The rod that keeps a robot's wrist level ends in a ball joint beside a steel bracket. This part fills the space between the two.

- Gap between the bracket's face and the flat face of the ball: 10 mm.
- A 12 mm pin passes through ball and spacer and enters the bracket by 5 mm. An M6 screw inside it clamps the stack with about 9 kN.
- The ball's flat face is 15 mm across. The eye round the ball is 32 mm across, and its side lies 2 mm behind that face. It must be free to roll by a few degrees.
- The rod pulls and pushes across the pin, 8 mm beyond the ball's face: 350 N in use, and 3.9 kN if the linkage runs onto its stop.
- Quantity: 300 a year.

The gap fixes the length at 10 mm and the pin fixes the bore at 12 mm, so the outside diameter is what I choose.

The rod's force acts 18 mm from the bracket and tries to tip the stack. At 3.9 kN that is 70 N m. With 28 mm outside, the tipping edge lies 14 mm from the screw, and the clamp resists with 9 kN × 14 mm = 126 N m. The pin therefore isn't left to bend alone.

The eye still has room: 2 mm at a radius of 14 mm lets it roll by about 8° before it touches.

C45 takes the clamping under the small face of the ball. The spacer is turned and bored from bar, parted off and faced, so that both ends are square to the bore. Edges are broken by 0.3 mm.

CAD program (FreeCAD, mm):

```python
"""Bracket spacer."""

import FreeCAD as App
import Part
from FreeCAD import Vector

REAR_ROD_Y = -132
ROD_END = {"bore": 12, "width": 16}  # ISO 12240-4, series K, size 12
WALL = {"outside": -94}
BRACKET = {"thick": 20}


def ring(bore, outside, length, edge=0.3):
    r, big = bore / 2, outside / 2
    piece = Part.makeCylinder(big, length).cut(Part.makeCylinder(r, length + 2, Vector(0, 0, -1)))
    rims = [e for e in piece.Edges if isinstance(e.Curve, Part.Circle)]
    return piece.makeChamfer(edge, rims)


def rod_seat():
    """The face on which the ball of the rod end bears."""
    half = ROD_END["width"] / 2
    return REAR_ROD_Y + half


result = ring(ROD_END["bore"], 28, WALL["outside"] - BRACKET["thick"] - rod_seat())
Part.show(result)
```
